This is the middle joint of a hand-set torch holder: it tilts on one neighbour and lets the other swivel. Datum: the tilt pivot at the arm's mid-height; x towards the torch, y across.

The collar's tongue lies against the plane y 0 on the −y side. It is 10 mm thick and 35 mm high, with a 17.5 mm end radius centred at x −1.5. Two M5 screws come through it at x 0 and −18 and go 10 mm into this piece. Towards the ram, the collar leaves a recess of 22 mm radius centred at x −16.5. Tilt is 25° each way.

At x 37.5 the torch saddle's 36 mm boss seats. Its spigot is 17.95 mm across and 10 mm long, with a groove 5.5 mm wide and 16 mm across its floor, centred 5 mm behind the seat. It must turn freely and lock. Screw tails from the saddle pass 25.5 mm from the arm's axis.

The torch loads it with up to 270 N along the arm's height, square to x and y, at x 65. Expect spatter. 1,000 a year.

One end is round and the other flat, so the piece comes from a single 6061 bar: the disc and its socket are turned, the arm is milled, and the whole is anodised.

The disc is 41 mm across and 11 mm thick. That covers the saddle's boss and stays 5 mm inside the passing screw tails. The socket is 18 mm across and 10.5 mm deep, so the spigot seats on its boss and not on its end. Two M5 set screws at right angles, 5 mm behind the face, reach the groove through 11.5 mm of metal.

The arm is 20 x 35 mm, with half its width cut away for the lap. That cut ends in a 20 mm radius about the pivot, which the collar's round end clears at every tilt. The tongue's own end has a 17.5 mm radius, to swing in the collar's recess. At the pivot 270 N x 65 mm gives about 9 MPa. Both tilt screws thread straight into the tongue.

The part in CadQuery (millimetres):

```python
"""Knuckle. The tilt pivot is at x 81 here: take 81 off each x to get the brief's. y and z are the same."""

import cadquery as cq

LEAD_IN = 0.5
ARM_H, ARM_W = 35, 20
PIVOT_AT = 81
LOCK_ARM = 18
KNUCKLE_TIP = 47
KNUCKLE_LAP_R = 20
DISC_D, DISC_AT, DISC_T, DISC_BLEND = 41, 107.5, 11, 2.3
SPIGOT_D = 18
SPIGOT_SEAT = 10.5
SWIVEL_LOCK = 5
DISC_FACE = DISC_AT + DISC_T
TILT_SCREWS = (PIVOT_AT, PIVOT_AT - LOCK_ARM)

arm = cq.Workplane("YZ", origin=(DISC_AT, 0, 0)).rect(ARM_W, ARM_H).extrude(KNUCKLE_TIP - DISC_AT)
turned = cq.Workplane("YZ", origin=(KNUCKLE_TIP, 0, 0)).circle(DISC_D / 2).extrude(DISC_FACE - KNUCKLE_TIP)
arm_root = cq.selectors.BoxSelector((DISC_AT - 1, -ARM_W, -ARM_H), (DISC_AT + 1, ARM_W, ARM_H))

knuckle = (
    cq.Workplane("YZ", origin=(DISC_AT, 0, 0))
    .rect(2 * DISC_D, 2 * DISC_D)
    .extrude(DISC_T)
    .union(arm)
    .edges(arm_root)
    .fillet(DISC_BLEND)
    .intersect(turned)  # turned round
    .faces(">X")
    .workplane(origin=(DISC_FACE, 0, 0))
    .hole(SPIGOT_D, SPIGOT_SEAT)
    .faces(">X")
    .edges()
    .chamfer(LEAD_IN)
)

# the tongue's round end
tongue_end = (
    cq.Workplane("XZ", origin=(KNUCKLE_TIP + ARM_H / 2, 0, 0))
    .moveTo(0, ARM_H / 2)
    .threePointArc((-ARM_H / 2, 0), (0, -ARM_H / 2))
    .lineTo(-ARM_H, -ARM_H / 2)
    .lineTo(-ARM_H, ARM_H / 2)
    .close()
    .extrude(ARM_W, both=True)
)

# the half lap
half_lap = (
    cq.Workplane("XZ", origin=(PIVOT_AT / 2 + KNUCKLE_LAP_R, 0, 0))
    .slot2D(PIVOT_AT, 2 * KNUCKLE_LAP_R)
    .extrude(ARM_W)
)

tilt_holes = (
    cq.Workplane("XZ")
    .pushPoints([(at, 0) for at in TILT_SCREWS])
    .circle(5 / 2)
    .extrude(ARM_W, both=True)
)

knuckle = knuckle.cut(tongue_end).cut(half_lap).cut(tilt_holes)
for plane in ("XZ", "XY"):  # out to +y and to -z
    lock_hole = cq.Workplane(plane, origin=(DISC_FACE - SWIVEL_LOCK, 0, 0)).circle(5 / 2).extrude(-DISC_D)
    knuckle = knuckle.cut(lock_hole)

result = knuckle
```
